A satellite's shipping base rolls on four swivel castors. This piece joins them to the welded frame above. One is needed a year.

Positions are from the middle of the base:
- Castor plates, 110 by 140 mm, bolt on from below at (±428, ±440). Each has four M10 bolts, 80 mm apart in x and 105 in y. The wheel touches the floor 55 mm from its swivel axis, in any direction.
- Upright webs, 6 mm thick, are welded on top. Their inner faces lie at x = ±444 and y = ±468. Stiffeners outside them reach x = ±480 and y = ±504.
- Inner castor bolts and the bolts of the satellite's support must be reached from below.
- The loaded base weighs up to 350 kg. On an uneven floor two opposite castors can carry it all, 1.7 kN each.
- Stay within the base's 1,060 mm square. Clean-room staff handle the edges.

The load enters only at the corners and leaves through the webs, so a flat frame is enough. I cut it by laser from 6 mm 6061-T6, which welds to the aluminium webs.

It measures 970 by 1,020 mm, which just covers the castor plates and the stiffeners. Each swivel axis stands 16 and 28 mm from the inner faces of two webs, but a wheel that trails toward the middle can put its 1.7 kN 60 mm from both. That makes 1,700 × 60 = 102,000 N mm. The two webs share it. They end where they meet, so from there to the castor plate's inner edges they hold 71 + 98 = 169 mm, where the section modulus is 169 × 6² / 6 = 1,014 mm³. The stress is about 101 MPa. Beside a weld 6061-T6 yields at only about 110 MPa, so 6 mm holds, with little to spare. The castor's own plate, bolted on across the webs, takes a part that I have not counted.

A window 720 mm square, with 40 mm corner radii, opens the middle. Hands and spanners reach the inner bolts through it, and it saves 720 × 720 × 6 mm of metal, about 8.4 kg. Borders of 125 and 150 mm remain.

The sixteen castor holes are 11 mm, for M10. The long edges are broken by 0.2 mm, because a plate this size does not go into a tumbler.

The part in CadQuery (millimetres):

```python
"""Sole plate."""

import cadquery as cq

CLEAR = {3: 3.4, 4: 4.5, 5: 5.5, 6: 6.6, 8: 8.5, 10: 11, 12: 13}
CASTOR_HOLES = (80, 105)
CASTOR_AT = [(-428, -440), (-428, 440), (428, -440), (428, 440)]  # the two on the right are braked
PLATE_T = 6
SOLE, SOLE_WINDOW = (970, 1020), 720
EDGE_BREAK = 0.2  # on cut edges of pieces that are too large to tumble


def corners(length, width, about=(0, 0)):
    return [(about[0] + a * length / 2, about[1] + b * width / 2) for a, b in ((-1, -1), (1, -1), (1, 1), (-1, 1))]


CASTOR_BOLTS = [point for at in CASTOR_AT for point in corners(*CASTOR_HOLES, at)]


def break_edges(body):
    """Chamfers the rims of the lowest and the highest face."""
    return body.faces("|Z").edges().chamfer(EDGE_BREAK)


window = cq.Workplane("XY").rect(SOLE_WINDOW, SOLE_WINDOW).extrude(PLATE_T).edges("|Z").fillet(40)
sole = cq.Workplane("XY").rect(*SOLE).extrude(PLATE_T).edges("|Z").fillet(10).cut(window)
sole = break_edges(sole)
sole = sole.faces(">Z").workplane(origin=(0, 0, PLATE_T)).pushPoints(CASTOR_BOLTS).hole(CLEAR[10])

result = sole
```
